The bolt on a cage door needs a handle that also locks it. One hand must lift it and then slide the bolt; when let go it must lock again by itself. A paw pushing the bolt sideways must not free it.

From the bolt's axis (bolt 4 mm, horizontal, free to turn):
- a vertical 4 mm door wire, centred 4.7 mm behind
- the bolt guide's lower leg, 4 mm, centred 25 mm below and 1 mm behind
- a horizontal door rail, 4 mm, centred 76.5 mm below and 1 mm behind

The guide's sides are 62 mm between centres, and the door wire stands 22.65 mm from the near one. When shut, the handle touches the near side. Drawing the bolt takes at least 27 mm. While locked it may creep 18 mm at most.

It is fixed to the bolt once that is in its guide. Yearly quantity: 60,000.

Gravity does the locking, so the handle is a hanging U of 4 mm hard-drawn mild steel wire with no spring.

Its legs start behind the bolt, on either side of the door wire. Pushed sideways, the near leg meets that wire after 14.7 mm, inside the 18 mm allowed. A quarter turn carries the legs out from behind the bolt and clear of the wire.

The legs are 25 mm between centres, 29 mm over all, so the bolt can draw 62 − 4 − 29 = 29 mm. They leave the bolt at 20° outward, which clears the guide's lower leg by about 1.8 mm, then bend back to rest on the door rail. The U reaches about 21 mm below that rail, where a finger can hook it, and is 21 mm wide inside.

It is bent in one piece, its ends chamfered 0.6 mm, and welded to the bolt where the legs cross it.

The model, in CadQuery:

```python
"""Bolt handle. About the bolt. The legs start behind it, where they straddle a door bar and lock it, bow over the guide and lie on a rail."""

from math import asin, atan2, cos, radians, sin, tan
import cadquery as cq

HEAVY = 4
STOUT = 5
TIGHT = 1.5  # centre-line radius of a corner, in wire diameters
BLUNT = 0.6  # chamfer on the handle's two ends
PLAY = 0.6  # round a wire that turns or slides, before the coat
SET_DOWN = 0.3  # two wires sink this far into each other in their weld
HEAVY_LAYER = HEAVY - SET_DOWN
JAMB_OUT = (HEAVY + STOUT) / 2 - SET_DOWN
DOOR_RAILS = (13, 141, 268.8, 403)  # heights of the door's rails, on the same scale as BOLT_Y; the handle lies on the second
EYE_R = (HEAVY + STOUT) / 2 + PLAY
DOOR_OUT = JAMB_OUT + EYE_R  # from the frame to the door's rails
BOLT_PLAY = 0.7  # a side; the coat and a deeper set-down of the guide take up to 0.4 of it
BOLT_Y = 217.5
BOLT_OUT = DOOR_OUT + SET_DOWN + BOLT_PLAY
HANDLE_W = 25
HANDLE_L = 98
HANDLE_KNEE = 28
HANDLE_LEAN = 20
HANDLE_STUB = 2.5


def swept(d, path, blunt=0):
    """Round wire along a centre line."""
    start = cq.Plane(origin=path.startPoint(), normal=path.tangentAt(0))
    wire = cq.Workplane(start).circle(d / 2).sweep(path)
    if blunt:
        wire = wire.faces("%PLANE").edges().chamfer(blunt)
    return wire


def mirrored(p):
    return cq.Vector(-p.x, p.y, p.z)


lean = radians(HANDLE_LEAN)
out = cq.Vector(0, -cos(lean), sin(lean))
root = cq.Vector(HANDLE_W / 2, -sin(lean) * HEAVY_LAYER, -cos(lean) * HEAVY_LAYER)
knee = root + out * HANDLE_KNEE
to_rail = cq.Vector(HANDLE_W / 2, DOOR_RAILS[1] - BOLT_Y, DOOR_OUT - BOLT_OUT) - knee
slope = atan2(to_rail.z, to_rail.y) - asin(HEAVY / to_rail.Length)
down = cq.Vector(0, cos(slope), sin(slope))
foot = knee + down * (HANDLE_L - HANDLE_KNEE - HANDLE_W / 2)

tail = root - out * HANDLE_STUB
setback = TIGHT * HEAVY * tan(out.getAngle(down) / 2)  # from the knee to the ends of its bend
bend_in = knee - out * setback
bend_out = knee + down * setback
line = cq.Wire.assembleEdges(
    [
        cq.Edge.makeLine(tail, bend_in),
        cq.Edge.makeTangentArc(bend_in, out, bend_out),
        cq.Edge.makeLine(bend_out, foot),
        cq.Edge.makeTangentArc(foot, down, mirrored(foot)),
        cq.Edge.makeLine(mirrored(foot), mirrored(bend_out)),
        cq.Edge.makeTangentArc(mirrored(bend_out), down * -1, mirrored(bend_in)),
        cq.Edge.makeLine(mirrored(bend_in), mirrored(tail)),
    ]
)

result = swept(HEAVY, line, BLUNT)
```
